- Holds the plus and minus bars of a drone's lift supply: 44.4 V, 220 A for minutes and 450 A for seconds.
- It stands on a flat upright wall of laminate, to which its base is bonded with epoxy. Datum: the middle of its footprint, x across, y up, height h off the wall.
- Two copper bars, 2.28 mm thick. Each has M5 terminals at the corners of a triangle: (-13, 13), (0, 31) and (13, 13) for plus, and the same turned half round for minus. The bars' edges lie 8 mm outside these points.
- Under each terminal the bar carries a nut 8.7 mm across, and a screw ends 5 mm below the bar.
- Each bar has one fixing hole for a 2.9 mm tapping screw, at (0, 19) and (0, -19).
- Cable lugs leave sideways. Their barrels rise 9.2 mm above the bar.
- A flat cover goes over it all. A parachute pack lies at h = 36, and switch boxes begin at x = ±102.
- 60 a year.

The bars must stay apart, off the wall and out of reach of a loose tool. PA12 insulates, and printing makes walls, pedestals and pockets in one piece.

Each bar lies on a pedestal of its own outline, 9 mm high. Under every terminal is a pocket 9.5 mm across and 7 mm deep, which clears the nut and leaves 2 mm past the screw's end. So the terminal screws clamp copper on copper, and no plastic creeps in the joint. One tapping screw holds each bar down.

The base is 92 × 92 × 2 mm. Three walls, 2 mm thick and 22 mm high, run across it: one above, one below and one between the bars, whose edges are 10 mm apart. The left and right sides are open for the lugs. Their barrels reach 20.5 mm, so they stay under the cover. Two 8 mm posts at x = ±36 take the cover's screws, clear of the lugs.

The model, in OpenSCAD:

```openscad
// Terminal block. Carries the two bus bars clear of the frame, with a wall between them.

$fn = 96;

THIN_PANEL = 2;
BUS_ZS = [48, 22];
BUS_SCREWS = [[-13, 0], [0, 18], [13, 0]];
BUS_FIXING = [0, 6];
TERMINAL_BLOCK = [92, 92, 22];
PEDESTAL = 9;
TERMINAL_COVER_X = 36;
TAPPING_PILOT = 2.3;
eps = 0.01;

TERMINAL_Z = (BUS_ZS[0] + BUS_ZS[1]) / 2;
TERMINAL_COVER_SCREWS = [for (k = [1, -1]) [k * TERMINAL_COVER_X, 0]];

width = TERMINAL_BLOCK[0];
length = TERMINAL_BLOCK[1];
high = TERMINAL_BLOCK[2];

// A round hole at each point, open at the top.
module holes(d, points, z0, z1) {
    for (p = points)
        translate([p[0], p[1], z0])
            cylinder(d = d, h = z1 - z0 + eps);
}

// plus and minus, on the terminal block
module bus_places() {
    for (i = [0, 1])
        translate([0, BUS_ZS[i] - TERMINAL_Z, 0])
            rotate([0, 0, i * 180])
                children();
}

module bus_plan() {
    offset(r = 8)
        polygon(BUS_SCREWS);
}

difference() {
    union() {
        translate([-width / 2, -length / 2, 0])
            cube([width, length, THIN_PANEL]);
        for (k = [-1, 0, 1])
            translate([-width / 2, k * (length - THIN_PANEL) / 2 - THIN_PANEL / 2, 0])
                cube([width, THIN_PANEL, high]);
        for (p = TERMINAL_COVER_SCREWS)
            translate(p)
                cylinder(d = 8, h = high);
        bus_places()
            linear_extrude(PEDESTAL)
                bus_plan();
    }
    holes(TAPPING_PILOT, TERMINAL_COVER_SCREWS, high - 10, high);
    bus_places() {
        holes(9.5, BUS_SCREWS, THIN_PANEL, PEDESTAL);
        holes(TAPPING_PILOT, [BUS_FIXING], 1, PEDESTAL);
    }
}
```
